Design the tread of a mecanum roller for a toy car. Eight rollers sit round each wheel, their axes at 45° to the wheel's and their middles 35 mm from it. Together they should roll as nearly as possible like one round wheel of 85 mm.

The tread goes on a polypropylene core with a 6.4 mm shank, 28 mm long between flanges of 9.2 mm. Brackets of the neighbouring roller come as near as about 8.5 mm to this roller's axis.

It works on wood, carpet and dry paths. A roller may carry 3.2 N, and the car needs a grip of at least 0.38 to climb its ramp. With 32 a car, we make 3.2 million a year.

For an 85 mm wheel the roller must be a barrel. In the middle its radius is 42.5 − 35 = 7.5 mm. At the end, 14 mm along an axis at 45°, it should be 42.5 − √(35² + 9.9²) = 6.1 mm. I take 5.9, with the edges rounded by 0.7. The wheel is still not quite round: the rollers' ends leave gaps round the rim, and midway between two rollers the axle stands 41.8 mm high instead of 42.5, so it dips by 0.7 mm eight times a turn. The middle stays 1 mm clear of the neighbouring bracket.

The material is TPE, soft enough to grip and mouldable straight onto the core, where it bonds to the polypropylene. That avoids 3.2 million assembly steps. The rubber is 4.3 mm thick in the middle and 2.7 at the ends.

Eight slots on each half give edges that bite on carpet and grit. They run out toward the ends and widen slightly that way, so the two mould halves pull off along the axis. An uncut band of 2.2 mm in the middle holds the parting.

CAD program (build123d, mm):

```python
"""Roller sleeve."""

import math
from build123d import *

DRAFT = 1.0
PIN_RUN = 2.2
Z = Vector(0, 0, 1)
BOTH = (1, -1)
ROLLER_R, ROLLER_END_R, ROLLER_EDGE, ROLLER_HALF = 7.5, 5.9, 0.7, 14  # full enough at the ends to keep the brackets off the floor
SLOTS, SLOT_W, SLOT_FLOOR, SLOT_BAND = 8, 1.7, 6.4, 2.2
CORE_R, CORE_FLANGE_R, CORE_HALF = 3.2, 4.6, 15.6
CUT = Mode.SUBTRACT


def lean(height, draft=DRAFT):
    return abs(height) * math.tan(math.radians(draft))


def outline(points, inset=0.0):
    """A face on XY through corners (x, y) or (x, y, radius), drawn in by inset."""
    if sum(a[0] * b[1] - a[1] * b[0] for a, b in zip(points, [*points[1:], points[0]])) < 0:
        points = points[::-1]
    corners = []
    for before, here, after in zip([points[-1], *points], points, [*points[1:], points[0]]):
        into, onward = (Vector(*here[:2]) - Vector(*before[:2])).normalized(), (Vector(*after[:2]) - Vector(*here[:2])).normalized()
        place = Vector(*here[:2]) + Z.cross(into + onward) * (inset / (1 + into.dot(onward)))
        radius = max(here[2] - math.copysign(1, into.cross(onward).Z) * inset, 0.3) if len(here) > 2 else 0
        corners.append((place, into, onward, radius))
    runs = []
    for place, into, onward, radius in corners:
        reach = radius * math.tan(math.radians(into.get_angle(onward)) / 2)
        runs.append((place - into * reach, place + onward * reach, into))
    edges = []
    for (start, end, into), (following, _, _) in zip(runs, [*runs[1:], runs[0]]):
        if (end - start).length > 1e-6:
            edges.append(Edge.make_tangent_arc(start, into, end))
        edges.append(Edge.make_line(end, following))
    return Face(Wire(edges))


def rectangle(x0, x1, y0, y1, radius=0):
    return [(x, y, radius) if radius else (x, y) for x, y in ((x0, y0), (x1, y0), (x1, y1), (x0, y1))]


def both_sides(points):
    """A symmetric outline from its half at positive y."""
    return [*points, *((p[0], -p[1], *p[2:]) for p in points[::-1] if p[1])]


def pad(points, z0, z1, inset=0.0, draft=DRAFT):
    """A plan outline at z0, extruded with draft to z1."""
    return Solid.make_loft([outline(points, inset).outer_wire().moved(Pos(Z=z0)), outline(points, inset + lean(z1 - z0, draft)).outer_wire().moved(Pos(Z=z1))], ruled=True)


def frame(at, axis):
    return Plane(Vector(at), z_dir=Vector(axis)).location


def turned(points, at=(0, 0, 0), axis=Z):
    """An outline (radius, height), revolved about an axis."""
    return Solid.revolve(Plane.XZ * outline(points), 360, Axis.Z).moved(frame(at, axis))


def peg(at, axis, d, length, draft=0.7):
    """A boss, or the core pin of a hole: d across at its root."""
    return turned([(0, 0), (d / 2, 0), (d / 2 - lean(length, draft), length), (0, length)], at, axis)


def make_roller_core():
    half = [(PIN_RUN / 2, 0), (PIN_RUN / 2 + 0.14, CORE_HALF), (2.3, CORE_HALF), (CORE_FLANGE_R, CORE_HALF - 0.35, 0.8), (CORE_FLANGE_R, ROLLER_HALF - 0.03), (CORE_R, ROLLER_HALF - 0.06)]
    with BuildPart() as core:
        add(turned(both_sides(half)))
    return core.part


with BuildPart() as sleeve:
    with BuildSketch(Plane.XZ) as section:
        with BuildLine():
            ThreePointArc((ROLLER_END_R, -ROLLER_HALF), (ROLLER_R, 0), (ROLLER_END_R, ROLLER_HALF))
            Polyline((ROLLER_END_R, ROLLER_HALF), (0, ROLLER_HALF), (0, -ROLLER_HALF), (ROLLER_END_R, -ROLLER_HALF))
        make_face()
        fillet(section.vertices().group_by(Axis.X)[-1], ROLLER_EDGE)
    revolve(axis=Axis.Z)
    add(make_roller_core(), mode=CUT)
    add(peg((0, 0, -CORE_HALF), Z, 2 * CORE_R - 1, 2 * CORE_HALF, 0), mode=CUT)
    for end in BOTH:  # tread slots run out toward both ends
        with PolarLocations(0, SLOTS, start_angle=180 / SLOTS):
            add(pad(rectangle(SLOT_FLOOR - 0.1, ROLLER_R + 1, -SLOT_W / 2 + 0.1, SLOT_W / 2 - 0.1), end * ROLLER_HALF, end * SLOT_BAND / 2, inset=-0.15, draft=0.7), mode=CUT)

result = sleeve.part
```
